The bottom board of a bookshelf has one rounded front corner of 100 mm radius, and it stands 20 mm off the floor on a low plinth. This piece carries the board round that corner. Taking the centre of the radius as datum, two straight strips, each 40 mm wide, arrive at right angles and end square where the curve begins, with their outer faces 98 mm from the datum. It must continue both strips without a step, bear on the floor under a child's weight of 250 N, and be fixed from below without marking the floor; the board above is 20 mm thick and must stay unmarked on top. Production is 1,500 a year, in batches.

Bending or laminating a strip to this radius would need a former for one small piece. A quarter ring routed from flat beech needs only a program and a blank about 150 × 70 × 20 mm, which leaves some 6 mm to rout away all round the finished 139 × 57 mm.

The radii are 98 mm outside and 58 mm inside, which match the faces of both strips. The grain runs along the chord, so it meets the curve at no more than 45 degrees, at the two ends. Grain parallel to one strip would run straight across the piece at the other end, and a knock could split it there.

Two 4 × 35 mm screws go up into the board on the middle of the width, at 78 mm radius and 25 degrees to either side of the centre, so the piece can't turn. The heads are sunk 0.5 mm clear of the floor, and the points stop 4.5 mm below the board's top.

CAD program (OpenSCAD, mm):

```openscad
// Corner plinth. A quarter ring about the origin; the grain runs along its chord.

$fn = 96;

T = 20; // thickness
FRONT_R = 100;
PLINTH_INSET = 2;
PLINTH_W = 40;
PLINTH_R = FRONT_R - PLINTH_INSET;
PLINTH_MID = PLINTH_INSET + PLINTH_W / 2; // screw line, from the board's edge
CORNER_PLINTH_ANGLE = 25; // a screw to each side of its middle
SCREW_HOLE = 4.5;
SCREW_HEAD = 8;
HEAD_SUNK = 0.5; // keeps the heads off the floor
SINK_D = SCREW_HEAD + 2 * HEAD_SUNK;
EPS = 0.01;

module quarter_ring() {
    rotate(-135)
        rotate_extrude(angle = 90, $fn = 360)
            translate([PLINTH_R - PLINTH_W, -T / 2])
                square([PLINTH_W, T]);
}

// Opens downwards, with its head at z = 0
module countersunk_hole() {
    translate([0, 0, -EPS]) {
        cylinder(d = SCREW_HOLE, h = T + 2 * EPS);
        cylinder(d1 = SINK_D + 2 * EPS, d2 = 0, h = SINK_D / 2 + EPS);
    }
}

difference() {
    quarter_ring();
    // Countersunk clearance holes
    for (side = [-1, 1])
        rotate(-90 + side * CORNER_PLINTH_ANGLE)
            translate([FRONT_R - PLINTH_MID, 0, -T / 2])
                countersunk_hole();
}
```
